Between a robot's tubular forearm and its wrist sits a joining piece. Distances run back along the forearm from the point where the wrist's gear axes meet.

- Forearm tube: 80 x 3 mm steel, starting at 134 mm.
- Wrist housing: slides over the piece with a 70 mm H7 bore and butts at 112 mm. It has countersunk holes for M5 screws at 98 mm, at 90, 150, 210 and 270° round from the tool's side.
- A ball bearing, 62 mm outside and 12 wide, fills 44 to 56 mm and is located against the piece from the front.
- A shaft turns inside: 46 mm across up to 64 mm, then 35 mm.
- Loads: 90 N m of twist and 90 N m of bending at peak.
- The wrist must come off for service and go back in line.
- Grease inside, overspray outside. 100 a year.

Everything here is round and on one axis, so the piece is turned. S355 welds to the steel tube and still takes threads and a ground seat.

At the rear an 18 mm long spigot enters the tube with 0.1 mm of play and centres it for welding. An 80 mm collar continues the tube's outside and gives the wrist its stop at 112 mm. In front of it the neck is 69.96 mm across, ground after welding, so that weld distortion doesn't tilt the wrist.

The neck's bore is 56 mm. That gives the bearing's outer ring a 3 mm shoulder, clears the 46 mm shaft by 5 mm all round, and leaves a 7 mm wall with more than eight turns of M5 thread. The four screws share the twist: 90 / 0.035 / 4 = 640 N each.

The neck has play in the wrist's bore, and the four threads run through to the inside, so grease could creep out and overspray in. The joint is therefore made up with flange sealant, and the screws go in with threadlocker, which seals their threads. Both are renewed whenever the wrist has been off.

Bending is mild. Even at the neck's thinnest section, 70 over 62 mm at the bearing, 90 N m gives 7 MPa.

The model, in FreeCAD:

```python
"""Forearm end."""

import math
import FreeCAD as App
import Part
from FreeCAD import Vector


def polar(radius, angle):
    return radius * math.cos(math.radians(angle)), radius * math.sin(math.radians(angle))


LEAD = 0.5  # lead-in chamfer
FIT = 0.04  # a pilot or spigot is this much under its bore
TUBE_D, TUBE_WALL, WELD_PLAY = 80, 3, 0.1
WELD_SPIGOT = 18
SPIGOT_BORE = 68
BIG_MITRE = dict(teeth=33, face=10, bore=40, front=28.5, back=44, hub=54, boss=46)  # the gear in front of the bearing; back is where the bearing starts
MITRE_BEARING = (40, 62, 12)
NECK_SPIGOT, NECK_BORE_D, NECK_END, TUBE_END, NECK_SCREW = 70, 56, 112, 134, 98
NECK_ANGLES = (90, 150, 210, 270)


def drills(angles, radius, z, d, depth):
    """The room that radial through holes take; threads stand at their major diameter."""
    over = 1
    return [
        Part.makeCylinder(d / 2, depth + 2 * over, Vector(*polar(radius + over, a), z), Vector(*polar(-1, a), 0))
        for a in angles
    ]


def stepped(steps, bore=False):
    """Profile points along a shaft or a bore from its steps (diameter, from, to), with a lead-in on every outer edge."""
    sign, points = -1 if bore else 1, []
    for k, (d, z0, z1) in enumerate(steps):
        before, after = (steps[n][0] if 0 <= n < len(steps) else -sign * math.inf for n in (k - 1, k + 1))
        points += [(d - sign * 2 * LEAD, z0), (d, z0 + LEAD)] if sign * (d - before) > 2.5 * LEAD else [(d, z0)]
        points += [(d, z1 - LEAD), (d - sign * 2 * LEAD, z1)] if sign * (d - after) > 2.5 * LEAD else [(d, z1)]
    return points


def wall(outer, inner):
    """The half section between an outer and an inner profile, both with z rising."""
    points = [Vector(d / 2, 0, z) for d, z in inner + outer[::-1]]
    return Part.Face(Part.makePolygon(points + points[:1]))


TUBE_SPIGOT = TUBE_D - 2 * TUBE_WALL - WELD_PLAY
MITRE_BACK = BIG_MITRE["back"]
TUBE_SEAT_END = MITRE_BACK + MITRE_BEARING[2]
FOREARM_END_TURNED = (
    stepped([(NECK_SPIGOT - FIT, MITRE_BACK, NECK_END), (TUBE_D, NECK_END, TUBE_END), (TUBE_SPIGOT, TUBE_END, TUBE_END + WELD_SPIGOT)]),
    stepped([(MITRE_BEARING[1], MITRE_BACK, TUBE_SEAT_END), (NECK_BORE_D, TUBE_SEAT_END, NECK_END + 6), (SPIGOT_BORE, NECK_END + 6, TUBE_END + WELD_SPIGOT)], True),
)

end = wall(*FOREARM_END_TURNED).revolve(Vector(0, 0, 0), Vector(0, 0, 1), 360)
NECK_THREADS = drills(NECK_ANGLES, NECK_SPIGOT / 2, NECK_SCREW, 5, (NECK_SPIGOT - NECK_BORE_D) / 2)
end = end.cut(NECK_THREADS)

result = end
Part.show(result)
```
